- A laboratory instrument has a round opening in its right side panel, with no option fitted behind it. This part closes the opening for good.
- The opening is 50 mm across, through a flat wall 4 mm thick.
- Behind the panel, a frame wall stands 6 mm from the panel's inner face. Within the opening's outline, a screw head on its washer stands 4.5 mm off that wall, toward the panel.
- Outward, the part may stand up to 30 mm proud of the panel.
- The panel is off-white, and the part should look the same.
- A hand may lean on it with 50 N. It is wiped with 70% ethanol.
- 200 are needed a year. The workshop has no hard moulds.

Since nobody opens this port again, the cover is a plain blank, bonded in place without screws or clips.

A spigot of 49.8 mm centres it in the 50 mm hole. It is 4 mm long and so ends flush with the panel's inner face, 6 mm short of the frame wall and 6 - 4.5 = 1.5 mm short of the screw head. The flange is 60 mm across and covers the hole's edge by 5 mm all round. That ring gives π/4 x (60² - 50²) = 860 mm² for the adhesive and carries a leaning hand at 50 / 860 = 0.06 MPa.

The flange is 4 mm thick. Its outer edge has a 3 mm radius, so a cloth does not catch on it.

I cast it in polyurethane, in a silicone mould, and paint it. That gives the panel's off-white colour and needs no hard tool.

The part in CadQuery (millimetres):

```python
"""Port cover."""

import cadquery as cq

SKIN = 4
PORT_D = 60

cover = (
    cq.Workplane("XY")
    .circle(PORT_D / 2)
    .extrude(4)
    .faces(">Z")
    .edges()
    .fillet(3)
    .faces("<Z")
    .workplane()
    .circle(PORT_D / 2 - 5.1)
    .extrude(SKIN)
)

result = cover
```
